We need the flat structural plate of a small quadcopter. Four motors hang from its underside, and their propellers draw air past it from above. From the plate's centre, nose toward −y:
- Motors at (±33.2, ±33.2): 12.6 mm bases, four M2 screws on a 9 mm circle, on lines parallel to x and y. The shaft, with a 2.9 mm clip on it, stands 1.3 mm into the plate.
- Duct frame below: M2 screws 22.8 mm out on both axes; 1.4 mm pins at (±21.8, 3) and (3, −21.8).
- Flight board below: four press nuts with a 3.3 mm knurl, 18.0 mm out on both axes.
- Camera dampers with 3.8 mm necks at (±9.6, −22) and (±8.6, 28.8).
- A six-wire harness with a 7 mm plug rises through the middle.
- A 1.8 mm cable tie loops through the plate at (±2.8, 32).

Each motor lifts with 1.7 N, and its blades, about 15 mm below the plate, have only 0.9 mm of side clearance. Yearly need: 20,000.

Stiffness matters more than strength here, because a tilting motor uses up the blade's clearance. I rout the plate from 2 mm phenolic laminate. It needs no mould, does not conduct above the flight board, and costs less than carbon, which would be stiffer.

The arms run diagonally and are 4.2 mm wide, to block little air. With 1.7 N on a lever of about 25 mm the stress is 43/2.8 = 15 MPa. At 7 GPa the arm tips by about 0.028 rad, so blades 15 mm lower move some 0.4 mm. Side rails 3 mm wide tie the front and rear pads together.

A 21 mm square window with 6 mm corners passes the harness. The holes follow the neighbours: 4.0 mm over the shaft clips, 3.8 for the dampers, 3.2 for the press nuts' knurls to bite, 2.2 for screws and tie, and 1.7 over the pins. Everything is cut square through the sheet, in one set-up.

CAD program (build123d, mm):

```python
"""Structural plate of phenolic laminate."""

from math import sqrt
from build123d import *

BASE = (Align.CENTER, Align.CENTER, Align.MIN)
SIDES = (-1, 1)
M2_CLEAR = 2.2
MOTOR_AT = 33.2
ROTORS = {"front left": (-1, -1, 1, -58), "front right": (1, -1, -1, -46), "rear right": (1, 1, 1, 31), "rear left": (-1, 1, -1, -118)}
FRAME_SCREW_AT = 22.8
GUIDE_D = 1.4
GUIDE_PLAY = 0.3
GUIDES = [(21.8, 3.0), (-21.8, 3.0), (3.0, -21.8)]
PLATE_T = 2.0
MOTOR_PCD, CLIP_HOLE = 9.0, 4.0  # four M2 on a 9 mm circle
PAD_TIP, PAD_R, RAIL_IN, RAIL_OUT = 8.2, 3.2, 35.2, 38.2
ARM_AND_PAD = [(26.2, 27.6, 5.0), (26.2, MOTOR_AT + 1.2, PAD_R), (MOTOR_AT, MOTOR_AT + PAD_TIP, PAD_R), (MOTOR_AT + PAD_TIP, MOTOR_AT, PAD_R), (RAIL_OUT, 30.0, 3.0)]  # x, y, corner radius
PLATE_FRONT = [(13.8, -25.4, 3.5), (18.0, -19.4, 1.5)]
PLATE_REAR = [(14.2, 15.6, 2.0), (12.6, 31.0, 4.0), (4.4, 35.0, 3.0)]
TIE_Y = 32.0
TIE_PITCH = 5.6
RAIL_WINDOW = [(25.2, 3.6, 1.5), (17.5, 13.0, 2.0), (30.8, 26.3, 4.0), (RAIL_IN, 26.3, 1.5)]
PLATE_WINDOW, PLATE_WINDOW_R = 21.0, 6.0
DAMPER_NECK = 3.8
DAMPERS = [(s * x, y) for x, y in ((9.6, -22.0), (8.6, 28.8)) for s in SIDES]
STACK = 25.5
BOARD_SCREW_AT = STACK / sqrt(2)
NUT_HOLE = 3.2


def plate_holes():
    """The plate's holes as {diameter: places}."""
    motors = [(x * MOTOR_AT, y * MOTOR_AT) for x, y, *_ in ROTORS.values()]
    screws = [p for x, y in motors for p in cross(MOTOR_PCD / 2, x, y)] + cross(FRAME_SCREW_AT) + [(s * TIE_PITCH / 2, TIE_Y) for s in SIDES]
    return {round(GUIDE_D + GUIDE_PLAY, 1): GUIDES, M2_CLEAR: screws, NUT_HOLE: cross(BOARD_SCREW_AT), DAMPER_NECK: DAMPERS, CLIP_HOLE: motors}


def cross(radius, x=0.0, y=0.0):
    return [(x + radius, y), (x, y + radius), (x - radius, y), (x, y - radius)]


def rounded(corners):
    """A face from corners (x, y, radius)."""
    with BuildSketch() as shape:
        with BuildLine():
            FilletPolyline(*[c[:2] for c in corners], radius=[c[2] for c in corners], close=True)
        make_face()
    return shape.sketch


def plate_outline():
    front = lambda corners: [(x, -y, r) for x, y, r in corners]
    left = lambda corners: [(-x, y, r) for x, y, r in reversed(corners)]
    half = [*PLATE_FRONT, *front(ARM_AND_PAD), *reversed(ARM_AND_PAD), *PLATE_REAR]
    window = [*RAIL_WINDOW, *front(reversed(RAIL_WINDOW))]
    with BuildSketch() as outline:
        add(rounded(half + left(half)))
        add([rounded(window), rounded(left(window))], mode=Mode.SUBTRACT)
        RectangleRounded(PLATE_WINDOW, PLATE_WINDOW, PLATE_WINDOW_R, mode=Mode.SUBTRACT)
    return outline.sketch


with BuildPart() as plate:
    extrude(plate_outline(), PLATE_T)
    for d, places in plate_holes().items():
        with Locations(*places):
            Cylinder(d / 2, PLATE_T, align=BASE, mode=Mode.SUBTRACT)

result = plate.part
```
